A cam raises a toy robot's hood through this lever. If a child holds the hood, a sprung pawl must climb out of the lever and let it turn alone.

Datum: the hood's pivot axis; angles anticlockwise from straight back, seen from the toy's left with the hood down.
- The lever turns on a round plastic sleeve, 10.4 mm across, inside a cup of 12.85 mm radius.
- Between the gearbox wall and the cup's floor there are 5.1 mm.
- Pawl: 4 mm wide, 4.4 mm thick, with a 100 degree nose. At rest its point lies 11.2 mm from the axis, at 180 degrees. It presses inward with 10 N.
- Cam pin: 3 mm hardened steel, 9 mm from the axis, at 249.4 degrees. It is fixed in the lever by a knurl, 3.2 mm across, and reaches about 6 mm out towards the gearbox.
- Pin load when the pawl slips: about 55 N.
- Greased for life; 150,000 a year.

When the clutch slips, this piece slides on the sleeve, under the pawl and along the gearbox wall. Acetal does all three with little wear, and moulding forms the notch at no extra cost.

The lever is a full disc of 12.6 mm radius, so once the pawl has climbed out it rides on a smooth rim until the notch returns. At 4.6 mm thick it uses most of the space and gives the overhanging pin the longest possible grip. The pin's bore is 2.95 mm, for a press fit.

A solid disc that thick would sink and warp. A ring-shaped pocket from the cup's side leaves a 1.7 mm web and rims of about the same thickness. Two bosses interrupt it: 6.6 mm round the pin, and 4.4 mm behind the notch, where the rim alone would be only 0.3 to 0.4 mm thick.

The notch copies the pawl's 100 degree nose and is 1.3 mm deep. The centre bore is 10.5 mm.

CAD program (build123d, mm):

```python
"""Follower lever. Carries the cam's follower pin, and turns on the cup's sleeve when the clutch gives way.
It is drawn as it lies in the toy with the hood down: x to the toy's left, y back, z up. The hood's pivot axis runs along x through y = 100, z = 38."""

from math import atan2, cos, degrees, radians, sin, tan
from build123d import *

CUT = Mode.SUBTRACT


def polar(centre, radius, angle):
    return centre[0] + radius * cos(radians(angle)), centre[1] + radius * sin(radians(angle))


def bearing(a, b):
    return degrees(atan2(b[1] - a[1], b[0] - a[0]))


WALL, DRAFT, PIN_DRAFT = 1.7, 1, 0.6
LEAD_IN = 0.25
THICK_D = 3
GRIP = 0.05
RUNNING = 0.2
SWING = 75
HOOD_AXIS = (100, 38)
CAM_AXIS = (87.4, 43)
FOLLOWER_ARM, FOLLOWER_LEAD = 9, 16  # the pin's distance from the hood's axis, and its angle there from the cam's axis when raised
FOLLOWER_RAISED = bearing(HOOD_AXIS, CAM_AXIS) + FOLLOWER_LEAD
ARM_IN = 10.3
LEVER_R = 12.6
LEVER_OUT = 14.9
SLEEVE_R = 5.2
NOTCH_R = 11.2
NOTCH_ANGLE = 100
PAWL_L = 7
PAWL_W = 4


def spot(axis, u, v, w):
    """The point at w along an axis and (u, v) across it."""
    return Vector({"x": (w, u, v), "y": (u, w, v), "z": (u, v, w)}[axis])


def corners(points):
    """Each corner of an outline (u, v, radius), with the unit ways to its two neighbours."""
    for k, p in enumerate(points):
        here = Vector(*p[:2])
        yield here, (Vector(*points[k - 1][:2]) - here).normalized(), (Vector(*points[(k + 1) % len(points)][:2]) - here).normalized(), p[2] if len(p) > 2 else 0


def inset(points, by):
    """The outline moved inward."""
    turn = 1 if sum(a[0] * b[1] - a[1] * b[0] for a, b in zip(points, [*points[1:], points[0]])) > 0 else -1
    out = []
    for here, back, on, r in corners(points):
        first, second = Vector(back.Y, -back.X) * turn, Vector(-on.Y, on.X) * turn
        p = here + (first + second) * (by / (1 + first.dot(second)))
        out.append((p.X, p.Y, r and max(r - (by if on.cross(back).Z * turn > 0 else -by), 0.2)))
    return out


def outline(points, axis, at):
    """A closed sketch of lines and corner arcs across an axis."""
    ends, edges = [], []
    for here, back, on, r in corners(points):
        half = radians(back.get_angle(on)) / 2
        a, b, c = (spot(axis, p.X, p.Y, at) for p in (here + back * (r / tan(half)), here + (back + on).normalized() * (r / sin(half) - r) if r else here,
                                                      here + on * (r / tan(half))))
        ends.append((a, c, [Edge.make_three_point_arc(a, b, c)] if r else []))
    for (_, leave, arc), (reach, _, _) in zip(ends, [*ends[1:], ends[0]]):
        edges += [*arc, Edge.make_line(leave, reach)]
    return Wire(edges)


def pad(points, axis, start, end, draft=DRAFT):
    """An outline extruded along an axis; it narrows by the draft from start to end."""
    if not draft:
        return Solid.extrude(Face(outline(points, axis, start)), spot(axis, 0, 0, end - start))
    return Solid.make_loft([outline(points, axis, start), outline(inset(points, abs(end - start) * tan(radians(draft))), axis, end)], ruled=True)


def peg(at, d, axis, start, end, draft=PIN_DRAFT):
    """A round boss or hole, d across at its start."""
    plane, length = Plane(spot(axis, *at, start), z_dir=spot(axis, 0, 0, end - start)), abs(end - start)
    return Solid.make_cone(d / 2, d / 2 - length * tan(radians(draft)), length, plane) if draft else Solid.make_cylinder(d / 2, length, plane)


def hole(at, d, axis, start, end):
    """A straight hole for a shaft or a screw."""
    return peg(at, d, axis, start, end, 0)


def bore(at, d, axis, mouth, floor):
    """A hole with a lead-in, for a shaft that is pressed or pushed in."""
    return turned([(0, mouth), (d / 2 + LEAD_IN, mouth), (d / 2, mouth + (LEAD_IN if floor > mouth else -LEAD_IN)), (d / 2, floor), (0, floor)], axis, at)


def turned(profile, axis="z", at=(0, 0)):
    """A profile (radius, place along the axis, corner radius) revolved."""
    flat = {"x": "z", "y": "z", "z": "y"}[axis]
    sketch = Face(outline([(p[1], p[0], *p[2:]) if axis == "x" else p for p in profile], flat, 0))
    return Solid.revolve(sketch, 360, Axis((0, 0, 0), spot(axis, 0, 0, 1))).moved(Location(spot(axis, *at, 0)))


FOLLOWER_AT = polar(HOOD_AXIS, FOLLOWER_ARM, FOLLOWER_RAISED + SWING)
PAWL_TIP = polar(HOOD_AXIS, NOTCH_R, 180)


def pawl_outline(tip_r):
    """From the point of its nose, outward."""
    nose = PAWL_W / 2 / tan(radians(NOTCH_ANGLE / 2))
    return [(0, 0, tip_r), (nose, -PAWL_W / 2), (PAWL_L, -PAWL_W / 2, 0.3), (PAWL_L, PAWL_W / 2, 0.3), (nose, PAWL_W / 2)]


(y, z), web = PAWL_TIP, ARM_IN + WALL
ring = turned([(SLEEVE_R + 1.7, LEVER_OUT), (SLEEVE_R + 1.8, web), (LEVER_R - 1.7, web), (LEVER_R - 1.6, LEVER_OUT)], "x", HOOD_AXIS)
with BuildPart() as lever:
    add(hole(HOOD_AXIS, 2 * LEVER_R, "x", ARM_IN, LEVER_OUT))
    add(ring - [peg(FOLLOWER_AT, 6.6, "x", web, LEVER_OUT, DRAFT), peg(PAWL_TIP, 4.4, "x", web, LEVER_OUT, DRAFT)], mode=CUT)
    add([bore(HOOD_AXIS, 2 * SLEEVE_R + RUNNING / 2, "x", LEVER_OUT, ARM_IN), bore(FOLLOWER_AT, THICK_D - GRIP, "x", ARM_IN, LEVER_OUT),
         pad([(y - u, z + v, *r) for u, v, *r in pawl_outline(0.3)], "x", ARM_IN, LEVER_OUT, 0)], mode=CUT)

result = lever.part
```
